In a helicopter servo's gear train, this double gear takes the second reduction, 4.125, and drives the third, 2.889. It turns on a fixed 0.8 mm steel pin and rests on a pad 0.1 mm above the deck, from which heights are taken. An acetal pinion with 8 teeth, module 0.2 and tip diameter 2.14 mm, its teeth between 0.05 and 1.05, drives it from 4.08 mm away. Above that pinion turns its own wheel, 4.98 mm across, from 1.05 to 1.85. Opposite, 4.4 mm away, this gear drives a glass-filled PBT wheel with 26 teeth, module 0.25, tip diameter 6.82 mm and a face from 1.05 to 1.85. On that same axis a neck 1.8 mm across rises beside this gear. Another gear on the pin rests on top at 2.0. Teeth have a 20° pressure angle. Stall torque is 6.4 mN m, speed 2,900 rpm, and the air can be damp. Make 60,000 a year.

It needs 33 teeth below and 9 above. The wheel's tip diameter is 6.75 mm, which passes the neighbouring neck with 0.125 mm to spare. The pinion, 2.93 mm across, passes the driving gear's wheel by as much.

The pinion settles the material. At stall it carries 6.4 / 1.13 = 5.7 N on a 0.8 mm face, about 78 MPa in the tooth. That is too much for acetal at 65 or damp plain nylon at 45, so I use nylon with 30% glass, which bears 110 damp. It also differs from the plastics it meshes with.

The gear is one moulding, 1.9 mm high, with both sets of teeth and the 0.82 mm bore in one half of the tool. Fully rounded roots ease the stress. A hub 0.05 mm high on the pinion's end carries the gear above, so the two don't rub on their teeth. The gates lie in three wells in the wheel's back.

The part in build123d (millimetres):

```python
"""Second gear. z = 0 is the wheel's back, 0.1 above the deck; the constants in _Z count from the case's underside."""

import math
from collections import namedtuple
from build123d import *

DRAFT = 0.5
DECK_Z = 14.5
LEAD_IN = 0.1
Mesh = namedtuple("Mesh", "module pinion wheel shift centres pinion_d wheel_d backlash clearance")
MESHES = (
    Mesh(0.15, 10, 32, 0.35, 3.15, 1.9, 4.98, 0.025, 0.3),
    Mesh(0.2, 8, 33, 0.45, 4.08, 2.14, 6.75, 0.025, 0.3),
    Mesh(0.25, 9, 26, 0.4, 4.4, 2.93, 6.82, 0.02, 0.3),
    Mesh(0.28, 9, 21, 0.65, 4.4, 3.38, 6.57, 0.01, 0.2),
    Mesh(0.3, 8, 20, 0.55, 4.4, 3.26, 6.76, 0.01, 0.2),
)
PRESSURE_ANGLE, TIP_CLEARANCE = 20, 0.2  # degrees; modules, at the wheels' roots
GEAR_GAP = 0.15
HUB_H = 0.05
PAD_H = 0.1
FACE_2 = 0.8
FACE_3 = 0.8
GEAR_2_Z = DECK_Z + PAD_H
GEAR_3_Z = GEAR_2_Z + FACE_2 + GEAR_GAP
GEAR_4_Z = GEAR_3_Z + FACE_3 + GEAR_GAP
GATES, GATE_R, WELL_D, WELL_DEPTH = 3, 1.6, 0.9, 0.3  # wells in each wheel's back, which keep the stubs of its gates below the face
PIN_D = 0.8
RUN = 0.02
DOWN = (Align.CENTER, Align.CENTER, Align.MAX)
FLIP = (180, 0, 0)


def polar(radius, angle):
    return (radius * math.cos(math.radians(angle)), radius * math.sin(math.radians(angle)))


def involute(angle):
    return math.tan(angle) - angle


def root_radius(mesh, mate_d, clearance):
    """The root circle clears the tips of the gear that it meshes with."""
    return mesh.centres - mate_d / 2 - clearance * mesh.module


def toothed(mesh, teeth, shift, tip_d, mate_d, clearance, first_tooth):
    """Outline of an involute spur gear with fully rounded roots, with a tooth at the angle first_tooth."""
    pitch, alpha = mesh.module * teeth / 2, math.radians(PRESSURE_ANGLE)
    base, root, tip = pitch * math.cos(alpha), root_radius(mesh, mate_d, clearance), tip_d / 2
    thickness = mesh.module * (math.pi / 2 + 2 * shift * math.tan(alpha)) - mesh.backlash / 2

    def half(radius):
        return math.degrees(thickness / (2 * pitch) + involute(alpha) - involute(math.acos(min(base / radius, 1))))

    start, step = max(root + 0.45 * mesh.module, base), 360 / teeth
    flank = [start + (tip - start) * (k / 5) ** 1.5 for k in range(6)]
    edges = []
    for k in range(teeth):
        at = first_tooth + k * step
        for side in (-1, 1):
            edges.append(Edge.make_spline([Vector(polar(r, at + side * half(r))) for r in flank]))
        edges.append(Edge.make_three_point_arc(polar(tip, at - half(tip)), polar(tip, at), polar(tip, at + half(tip))))
        edges.append(Edge.make_three_point_arc(polar(start, at + half(start)), polar(root, at + step / 2), polar(start, at + step - half(start))))
    return Face(Wire(edges))


def pinion_teeth(mesh, toward):
    """The driving teeth of a mesh; a tooth points toward the wheel."""
    return toothed(mesh, mesh.pinion, mesh.shift, mesh.pinion_d, mesh.wheel_d, mesh.clearance, toward)


def wheel_teeth(mesh, toward):
    """The driven teeth of a mesh, shifted to suit the centres; a gap points toward the pinion."""
    teeth, alpha = mesh.pinion + mesh.wheel, math.radians(PRESSURE_ANGLE)
    working = math.acos(mesh.module * teeth / 2 * math.cos(alpha) / mesh.centres)
    shift = (involute(working) - involute(alpha)) * teeth / (2 * math.tan(alpha)) - mesh.shift
    return toothed(mesh, mesh.wheel, shift, mesh.wheel_d, mesh.pinion_d, TIP_CLEARANCE, toward + 180 / mesh.wheel)


def gate_wells():
    """Wells in a ring, from a wheel's back at z = 0 upward."""
    with BuildPart(mode=Mode.PRIVATE) as wells:
        with BuildSketch(), PolarLocations(GATE_R, GATES):
            Circle(WELL_D / 2)
        extrude(amount=WELL_DEPTH, taper=4 * DRAFT)
    return wells.part


number = 2
face = FACE_2
height = GEAR_4_Z - GEAR_2_Z
shaft_d = PIN_D
wheel_toward = 0
pinion_toward = 180

driven, driving = MESHES[number - 1], MESHES[number]
with BuildPart() as gear:
    extrude(wheel_teeth(driven, wheel_toward), amount=face, dir=(0, 0, 1))
    extrude(Pos(0, 0, face) * pinion_teeth(driving, pinion_toward), amount=height - face - HUB_H, dir=(0, 0, 1))
    with Locations((0, 0, height)):
        Cylinder(root_radius(driving, driving.wheel_d, driving.clearance) - RUN, HUB_H, align=DOWN)
    with Locations(Rotation(*FLIP)):
        CounterSinkHole((shaft_d + RUN) / 2, shaft_d / 2 + LEAD_IN, height, 90)
    add(gate_wells(), mode=Mode.SUBTRACT)

result = gear.part
```
